This wall, 80 mm ahead of a quadcopter's middle, ties arms, legs, deck and battery socket together. Heights are from the ground, widths from the centre line. The shell's inner floor is at 295.65 mm. Its walls are 78 out at 326 high, and the arms' floor widens the room to 102 at 351.65. Two 30 mm square carbon tubes cross it at ±80 and 45°, middles 423 high; each lifts up to 90 N, bending held elsewhere. The battery socket has M3 threads at ±24, 360 high. Two buffers with 6 mm pegs sit at ±48, 348 high. The 1.5 mm deck, underside at 392, ends in 14 mm tenons at ±28. Leg plates, 4 mm thick, lie on the side walls with tenons from 330 to 345 high. A cable grommet needs 84 x 18 mm at 421. Floor water must get past. 120 a year.

Everything here meets one flat plane except the two tubes, so the wall is a single laser-cut sheet with two bent tabs. I choose 5052-H32, 1.5 mm thick, because it takes a bend with an inner radius of one thickness.

Each tab turns 45° to lie flat on its tube. It is 28 mm high, just under the tube's 30, and has two 3.3 mm rivet holes. At 90 N per tube an even share is 45 N a rivet, but the holes lie 14 and 34 mm out from the bend. If the bend passes on no moment and the glue is gone, the nearer rivet takes 90 x 34 / 20 = 153 N. A 3.2 mm rivet then presses on the 1.5 mm sheet with 32 MPa, far below the sheet's yield of about 190 MPa.

The outline follows the shell's floor and walls, so the edge can be bonded to them. Notches 4.1 mm deep take the leg plates, and two slots take the deck's tenons with 0.2 mm to spare. These joints locate the frame before the glue sets. Four windows save about 17 g where the load is small, and a 5 mm hole centred on the bottom edge lets water through.

CAD program (CadQuery, mm):

```python
"""Front bulkhead."""

from math import radians, sqrt, tan
import cadquery as cq

GLUE = 0.15
CLEAR = {2.5: 2.9, 3: 3.4, 4: 4.5}  # clearance holes
RIVET_HOLE = 3.3
SKIN = 1.5
SEAM_Z, DIHEDRAL = 409, 3.8
BODY_HALF = 97
BODY_DRAFT = {1: 35, -1: 11}  # above and below the seam
BILGE_EDGE = 8
WING_FLOOR_Z = 350
BELLY_Z = 294
BELLY_FLAT, BILGE_R = 52, 40
LEG_SEAT_Z = 326
PLATE = 1.5
SPAR_SIZE = 30
SPAR_START = 28
SPAR_Z = 421
SPAR_RISE = 1.2
BULKHEAD_Y, BULKHEAD_TAB, TAB_Z, TAB_RIVETS = 80, 42, (409, 437), (84, 104)
BILGE_ARC, BULKHEAD_SHOULDER, LEG_TENON = 28, (102, 80, 404), (4, 19.5)  # degrees; x on the arm's floor, x and z under the spar; up the leg plate
DECK_Z = 392
DECK_TENON = (28, 14)
HARD_T = 4
SOCKET_Z = 360
SOCKET_SCREWS = (-24, 24)
STOP_AT = (48, 348)
HARNESS_Z, HARNESS_SLOT = 421, (84, 18)


def slope(angle):
    return tan(radians(angle))


def outline(workplane, corners):
    """A closed wire on a workplane through corners (x, y, radius), listed counter-clockwise."""
    points, arcs = [cq.Vector(x, y, 0) for x, y, _ in corners], []
    for k, point in enumerate(points):
        come = (point - points[k - 1]).normalized()
        go = (points[(k + 1) % len(points)] - point).normalized()
        reach = corners[k][2] * tan(come.getAngle(go) / 2) if corners[k][2] else 0
        arcs.append((point - come * reach, point + go * reach))
    wire = workplane.moveTo(arcs[-1][1].x, arcs[-1][1].y)
    for start, end in arcs:
        wire = wire.lineTo(start.x, start.y)
        if (end - start).Length > 1e-6:
            wire = wire.tangentArcPoint((end.x, end.y), relative=False)
    return wire.close()


def both_sides(half):
    """The corners of a symmetric outline from those of its right half, listed from bottom to top."""
    return [*half, *[(-x, y, r) for x, y, r in reversed(half)]]


SEAM = cq.Plane((0, 0, SEAM_Z), (1, 0, slope(DIHEDRAL)), (-slope(DIHEDRAL), 0, 1))  # of the right half
SPAR = cq.Location((SPAR_START, 0, SPAR_Z), (0, 1, 0), -SPAR_RISE)  # x runs outward along its middle
INSIDE = -SKIN - GLUE

# The outer face of the lower shell under the right seam; y runs up it, z points out
seam_edge = SEAM.toWorldCoords((BODY_HALF, 0, 0))
under = SEAM.toWorldCoords((BODY_HALF - slope(BODY_DRAFT[-1]), 0, 0)) - cq.Vector(0, 0, 1)
SIDE_WALL = cq.Plane(seam_edge, (0, 1, 0), (under - seam_edge).cross(cq.Vector(0, 1, 0)))
LEG_SEAT = cq.Plane(
    SIDE_WALL.toWorldCoords((0, (LEG_SEAT_Z - SIDE_WALL.origin.z) / SIDE_WALL.yDir.z, 0)),
    SIDE_WALL.xDir,
    SIDE_WALL.zDir,
)
BULKHEAD_BEND = BULKHEAD_Y - (SPAR_SIZE / 2 + GLUE) * sqrt(2)


def on_side_wall(up, depth=INSIDE):
    """x and z of a place inside the right wall, measured up it from the leg's seat."""
    place = LEG_SEAT.toWorldCoords((0, up, depth))
    return place.x, place.z


def bilge():
    """The corners of the right bilge, inside the shell."""
    radius, (x0, z0), (x1, z1) = BILGE_R + INSIDE, on_side_wall(0), on_side_wall(-10)
    x, z, lean = BELLY_FLAT + radius * slope(BILGE_ARC / 2), BELLY_Z - INSIDE, (x1 - x0) / (z1 - z0)
    run = (x0 + lean * (z - z0) - x) / (1 - lean * slope(BILGE_ARC))
    return [(x, z, radius), (x + run, z + run * slope(BILGE_ARC), BILGE_EDGE + INSIDE)]


def bulkhead_plate():
    """x across, y the height over the ground, z forward from the face toward the aircraft's middle. The leg plates' tenons lie in its notches."""
    floor = WING_FLOOR_Z - INSIDE
    (foot_x, shoulder_x, shoulder_z), low, high = BULKHEAD_SHOULDER, LEG_TENON[0] - 0.1, LEG_TENON[1] + 0.1
    notch = [(*on_side_wall(up, INSIDE - depth), 0) for up, depth in ((low, 0), (low, HARD_T + 0.1), (high, HARD_T + 0.1), (high, 0))]
    shoulder = [(on_side_wall((floor - LEG_SEAT_Z) / LEG_SEAT.yDir.z)[0] - 0.1, floor + 0.5, 7), (foot_x, floor, 4), (shoulder_x, shoulder_z, 8)]
    top = [(relief, shoulder_z, 2), (relief, TAB_Z[0], 2), (tab_root, TAB_Z[0], 0), (tab_root, TAB_Z[1], 0)]
    windows = (
        cq.Workplane("XY").pushPoints([(-33, 320), (33, 320)]).rect(54, 28).extrude(PLATE).edges("|Z").fillet(8),
        cq.Workplane("XY").pushPoints([(-40, 379), (40, 379)]).rect(50, 13).extrude(PLATE).edges("|Z").fillet(6),
    )
    return (
        outline(cq.Workplane("XY"), both_sides([*bilge(), *notch, *shoulder, *top]))
        .extrude(PLATE)
        .pushPoints([(0, BELLY_Z - INSIDE)]).circle(5 / 2).cutBlind(PLATE)  # water runs through to the drain
        .pushPoints([(0, HARNESS_Z)]).slot2D(*HARNESS_SLOT).cutBlind(PLATE)
        .pushPoints([(x, SOCKET_Z) for x in SOCKET_SCREWS]).circle(CLEAR[3] / 2).cutBlind(PLATE)
        .pushPoints([(sx * STOP_AT[0], STOP_AT[1]) for sx in (-1, 1)]).circle(6.3 / 2).cutBlind(PLATE)
        .pushPoints([(sx * DECK_TENON[0], DECK_Z + PLATE / 2) for sx in (-1, 1)])
        .rect(DECK_TENON[1] + 0.2, PLATE + 0.2).cutBlind(PLATE)
        .cut(windows[0])
        .cut(windows[1])
    )


def bulkhead_tab():
    """The right tab, bent forward by 45 degrees with an inner radius of one thickness, and riveted to the spar (the carbon tube)."""
    tip_x, tip_z, skew = BULKHEAD_BEND + BULKHEAD_TAB / sqrt(2), BULKHEAD_TAB / sqrt(2), PLATE / sqrt(2)
    profile = [
        (tab_root, 0, 0),
        (BULKHEAD_BEND, 0, 2 * PLATE),
        (tip_x, tip_z, 0),
        (tip_x - skew, tip_z + skew, 0),
        (BULKHEAD_BEND - PLATE * slope(45 / 2), PLATE, PLATE),
        (tab_root, PLATE, 0),
    ]
    tab_end = (BULKHEAD_Y + BULKHEAD_BEND) / sqrt(2) + BULKHEAD_TAB
    rivets = [(SPAR * cq.Location((x, 0, 0))).toTuple()[0] for x in TAB_RIVETS]
    holes = (
        cq.Workplane(cq.Plane((tip_x, 0, tip_z), (1, 0, 1), (-1, 0, 1)))
        .pushPoints([(x - tab_end, z) for x, _, z in rivets])
        .circle(RIVET_HOLE / 2)
        .extrude(PLATE)
    )
    return (
        outline(cq.Workplane("XZ", origin=(0, TAB_Z[1], 0)), profile)
        .extrude(TAB_Z[1] - TAB_Z[0])
        .faces(">(1,0,1)").edges("not |Y").fillet(4)
        .cut(holes)
    )


relief = BULKHEAD_BEND - 4.5
tab_root = relief + 2.5  # between the relief's corner and the bend

tab = bulkhead_tab()
result = bulkhead_plate().union(tab).union(tab.mirror("YZ"))
```
